- Seals the place where a rotor motor's three leads enter the housing of its electronics from below, in rain.
- Housing floor: 2 mm thick; datum is its inner face.
- Window in the floor: 5.9 x 12.9 mm at the inner face, narrowing at 4° a side to 5.7 x 12.7 mm at the outer face, corners about 2.5 mm radius.
- Leads: side by side in one flat sleeve, 3 x 11 mm, ends rounded to 1.4 mm. The sleeve comes from below and ends level with the inner face; the leads go on without it.
- The motor seats on the outer face, so nothing may stand out below it, except within the opening in the motor's foot through which the leads pass. This is 7.4 mm wide and 12.3 to 17.1 mm long, and lies at least 0.6 mm outside the window all round. Inside, a circuit board leaves 4.5 mm.
- On the inner face, a raised seat that cools the board stands 0.8 mm from one long edge of the window.
- Warm from the motor, and vibrating.
- Four per drone.

Two leaks have to be closed: round the grommet and round the sleeve. Both are closed by squeeze alone, with soft silicone that stands the motor's warmth. A third way leads through the sleeve itself, between the leads. The grommet can't close it: the sleeve must be filled solid round them.

The body follows the window's 4° taper, about 0.2 mm oversize a side. Pressed in from inside, it wedges tight. It is drawn to end flush with the outer face, but silicone keeps its volume: window and sleeve together displace about 20 mm³, which can stand up to 0.5 mm below that face. It swells into the opening in the motor's foot, so the motor still seats.

A rim 1 mm high and 7.2 x 14.2 mm wide rests on the inner face. It stops the grommet from being pushed through and stays well under the board. It clears the raised seat by only 0.15 mm, so it can't be made wider on that side.

The slot is 2.7 x 10.7 mm, 0.15 mm smaller a side than the sleeve, and grips it along 2 mm, the thickness of the floor. The sleeve ends there, so the last 1 mm of the slot, within the rim, adds nothing to the seal.

All faces can leave a simple shut mould, in which the piece is pressed.

The part in build123d (millimetres):

```python
"""Lead grommet. Seals the pod's floor round the motor's leads"""

import math
from build123d import *

CAST_WALL = 2


def oblong(x0, x1, y0, y1, r=0):
    return [(x0, y0, r), (x1, y0, r), (x1, y1, r), (x0, y1, r)]


def centred(width, length, r=0, x=0, y=0):
    return oblong(x - width / 2, x + width / 2, y - length / 2, y + length / 2, r)


LEAD_PITCH = 4
LEAD_PLAN, LEAD_WINDOW = centred(3, 2 * LEAD_PITCH + 3, 1.4), centred(6, 3 * LEAD_PITCH + 1, 2.5)
ADD = Mode.ADD
CUT = Mode.SUBTRACT


def corner_arcs(corners, inset=0):
    """Start, middle and end of each corner's arc. Corners are (x, y, radius), counter-clockwise; inset moves the outline inward."""
    points, arcs = [Vector(x, y) for x, y, _ in corners], []
    for k, (_, _, radius) in enumerate(corners):
        before, after = (points[k] - points[k - 1]).normalized(), (points[(k + 1) % len(points)] - points[k]).normalized()
        half = math.atan2(before.cross(after).Z, before.dot(after)) / 2
        inward, convex = Vector(0, 0, 1).cross(before + after).normalized(), math.copysign(1, half)
        corner, r = points[k] + inward * (inset / math.cos(half)), radius and max(radius - convex * inset, 0.3)
        reach = r * abs(math.tan(half))
        arcs.append((corner - before * reach, corner + inward * (convex * (r / math.cos(half) - r)), corner + after * reach))
    return arcs


def outline(corners, inset=0):
    arcs, edges = corner_arcs(corners, inset), []
    for (start, middle, end), following in zip(arcs, arcs[1:] + arcs[:1]):
        if (end - start).length > 1e-6:
            edges.append(Edge.make_three_point_arc(start, middle, end))
        if (following[0] - end).length > 1e-6:
            edges.append(Edge.make_line(end, following[0]))
    return Face(Wire(edges))


def prism(corners, z0, z1, draft=0, inset=0, edge=0, on=Plane.XY):
    """The outline at z0, leaning in by draft toward z1, where its edge is rounded."""
    face, rise = outline(corners, inset), (0, 0, abs(z1 - z0))
    solid = Solid.extrude_taper(face, rise, draft) if draft else Solid.extrude(face, rise)
    if edge:
        solid = solid.fillet(edge, solid.edges().group_by(Axis.Z)[-1])
    return (solid if z1 > z0 else solid.mirror(Plane.XY)).moved(on.location * Pos(0, 0, z0))


def pad(*sizes, mode=ADD, **more):
    add(prism(*sizes, **more), mode=mode)


def pocket(*sizes, **more):
    add(prism(*sizes, **more), mode=CUT)


with BuildPart() as grommet:
    pad(LEAD_WINDOW, 0, -CAST_WALL, 4, -0.15)
    pad(LEAD_WINDOW, 0, 1, 4, -0.6)
    pocket(LEAD_PLAN, -CAST_WALL, 1, inset=0.15)

result = grommet.part
```
